A sensor's lead runs through the gear chamber of our tape winder. Design the lid that keeps it out of the gears and stops it creeping.

Positions count from the ring's axis, heights from the chamber's floor. The lead's sleeve is 2.2 mm thick. It lies in a groove 5 mm wide, with its floor at −3 mm, along (56.5, 33), (61, 14), (82, −2), (84.5, −44) and (76.7, −60.1), where it leaves through a 10 mm hole. The first stretch cuts through a shelf 4 mm high. The housing has M3 threads at (66, 19.5) on the shelf and at (75.5, −48.5) on the floor.

A pinion turns above: its teeth start at 4.5 mm and reach 23.75 mm from (66.5, −11.7). The motor's gear reaches 16.3 mm from (54.2, −47.1).

Grease and lint get in. Nothing loads the lid but the lead. Yearly need: 200.

The lid follows a bent groove on two levels and has to grip a thin lead. Nylon powder printing makes that in one piece, and 200 a year would not repay a mould.

The lid is 1.5 mm thick, which leaves 3 mm under the pinion's teeth. It is 7 mm wide and so rests on 1 mm of floor at each side of the groove. A round end of 12 mm covers the 10 mm hole.

In the shelf the groove is 7 mm deep. There the lid becomes a bar 4.6 mm wide that fills the upper 4 mm, so the lead cannot climb out.

Two saddles, each 5 mm long, reach down into the groove. Their arches leave 1.8 mm above its floor and squeeze the 2.2 mm sleeve by 0.4 mm. The saddles' feet stop 0.3 mm above the floor, so that the lid seats first.

An ear on each level, with a 3.4 mm hole, takes an M3 screw clear of both gears.

The part in CadQuery (millimetres):

```python
"""Wire cover. A lid over the groove and the hole at its end. Its upper end fills the groove in the sensor's shelf and has its ear on top.
Heights count from the housing's rear face, 5 mm below the chamber's floor."""

import math
import cadquery as cq


def polar(r, angle, about=(0, 0)):
    return about[0] + r * math.cos(math.radians(angle)), about[1] + r * math.sin(math.radians(angle))


def heading(a, b):
    return math.degrees(math.atan2(b[1] - a[1], b[0] - a[0]))


CLEAR = {2.5: 2.9, 3: 3.4, 4: 4.5, 5: 5.5, 6: 6.6}
HEAD_TILT = 15
CHAMBER_FLOOR = 5
SENSOR_PAD = 9
MOTOR_REACH, MOTOR_ANGLE = 71.8, -41  # from the ring's axis to the motor's
MOTOR_AT = polar(MOTOR_REACH, MOTOR_ANGLE)
WIRE_R = 26
WIRE_ANGLE = 315
WIRE_HOLE = 10
HOUSING_WIRE_AT = polar(WIRE_R, WIRE_ANGLE + HEAD_TILT, MOTOR_AT)
WIRE_GROOVE, WIRE_GROOVE_W, WIRE_FLOOR = [(44, 33), (52, 39.2), (56.5, 33), (61, 14), (82, -2), (84.5, -44), HOUSING_WIRE_AT], 5, 2
WIRE_COVER_W, WIRE_COVER_T, WIRE_COVER_LAP, WIRE_COVER_PLAY, WIRE_COVER_START = 7, 1.5, 1, 0.4, 6  # it starts beside the sensor board
WIRE_COVER_EARS = [(60, 19.5), (66, 19.5)], [(82, -49), (75.5, -48.5)]  # each from the groove to its screw: on the sensor's shelf, and on the chamber's floor
WIRE_COVER_SCREWS = [(*ear[1], z) for ear, z in zip(WIRE_COVER_EARS, (SENSOR_PAD, CHAMBER_FLOOR))]
SADDLES = [
    cq.Location((*WIRE_GROOVE[k], WIRE_FLOOR), (0, 0, 1), heading(*WIRE_GROOVE[k : k + 2])) * cq.Location((along, 0, 0))
    for k, along in ((2, 13), (4, 37))
]
SADDLE_L, SADDLE_LIFT, LEAD_D, LEAD_SQUEEZE = 5, 0.3, 2.2, 0.4


def track_of(points, width, z, height):
    """What a cutter of this width clears along the points, from z up."""
    track = cq.Workplane("XY")
    for a, b in zip(points, points[1:]):
        middle = ((a[0] + b[0]) / 2, (a[1] + b[1]) / 2, z)
        track = track.union(
            cq.Workplane("XY", origin=middle)
            .slot2D(math.dist(a, b) + width, width, heading(a, b))
            .extrude(height)
        )
    return track


inside = WIRE_GROOVE_W - WIRE_COVER_PLAY
upper_end = [polar(WIRE_COVER_START, heading(*WIRE_GROOVE[2:4]), WIRE_GROOVE[2]), WIRE_GROOVE[3]]

cover = (
    track_of(WIRE_GROOVE[3:], WIRE_COVER_W, CHAMBER_FLOOR, WIRE_COVER_T)
    .union(track_of(WIRE_COVER_EARS[1], WIRE_COVER_W, CHAMBER_FLOOR, WIRE_COVER_T))
    .union(
        cq.Workplane("XY", origin=(*HOUSING_WIRE_AT, CHAMBER_FLOOR))
        .circle(WIRE_HOLE / 2 + WIRE_COVER_LAP)
        .extrude(WIRE_COVER_T)
    )
    .union(track_of(upper_end, inside, CHAMBER_FLOOR, SENSOR_PAD - CHAMBER_FLOOR))
    .union(track_of(WIRE_COVER_EARS[0], WIRE_COVER_W, SENSOR_PAD, WIRE_COVER_T))
)

saddle = (
    cq.Workplane("XY", origin=(0, 0, SADDLE_LIFT))
    .box(SADDLE_L, inside, CHAMBER_FLOOR - WIRE_FLOOR, centered=(True, True, False))
    .cut(
        cq.Workplane("YZ")
        .slot2D(2 * (LEAD_D - LEAD_SQUEEZE), LEAD_D, 90)
        .extrude(SADDLE_L / 2, both=True)
    )
)
for place in SADDLES:
    cover = cover.union(cq.Workplane(obj=saddle.val().moved(place)))

for at in WIRE_COVER_SCREWS:
    cover = cover.cut(cq.Workplane("XY", origin=at).circle(CLEAR[3] / 2).extrude(WIRE_COVER_T))

result = cover
```
